The rear of a robot arm's base has a window through which the backup batteries are changed. This part closes the window and carries the battery board on its inner side.

All positions are from the window's middle.

- Window 94 × 56 mm in a flat, milled face, with four M4 threads on 106 × 68 mm.
- A foam gasket lies between. Steel rings of 8 mm diameter and 1 mm thickness at the screws limit its squeeze.
- The board is 88 × 50 mm with four 3.2 mm holes on 80 × 42 mm. It needs about 5 mm of air behind it and must come out together with this part.
- The face is 140 mm wide. A neighbouring plate begins 44 mm below the middle.
- IP65: no opening may lead through inside the gasket.
- 300 a year.

A flat plate does the whole job, so it is laser cut from 3 mm mild steel, 118 × 80 mm with 6 mm corners. That leaves a 12 mm land for the gasket all round the window and 4 mm to the plate below.

Four 4.5 mm holes on 106 × 68 mm take the M4 screws. They lie outside the window, with the gasket round them.

The board hangs on blind self-clinching standoffs. Once pressed in they close their own holes, so no screw passes through the sheet inside the seal. Mild steel is soft enough to flow round them. Their four 4.2 mm holes on 80 × 42 mm are drilled and reamed after the laser, because the grip depends on their size. The board passes the window with 3 mm to spare on each side.

The part in FreeCAD (millimetres):

```python
"""Battery hatch."""

import FreeCAD as App
import Part
from FreeCAD import Vector

CLEARANCE = {3: 3.4, 4: 4.5, 5: 5.5}
HATCH = (118, 80)
HATCH_SCREWS = (106, 68)
SHEET = 3
BOARD_SCREWS = (80, 42)
CLINCH_HOLE = 4.2


def corners(w, h):
    return [(w / 2, h / 2), (-w / 2, h / 2), (-w / 2, -h / 2), (w / 2, -h / 2)]


size = HATCH
radius = 6
thick = SHEET
holes = [(corners(*HATCH_SCREWS), CLEARANCE[4]), (corners(*BOARD_SCREWS), CLINCH_HOLE)]

plate = Part.makeBox(size[0], size[1], thick, Vector(-size[0] / 2, -size[1] / 2, 0))
upright = [e for e in plate.Edges if e.BoundBox.ZLength > thick / 2]
plate = plate.makeFillet(radius, upright)

drills = [
    Part.makeCylinder(d / 2, thick + 2, Vector(x, y, -1))
    for points, d in holes
    for x, y in points
]

result = plate.cut(drills)
Part.show(result)
```
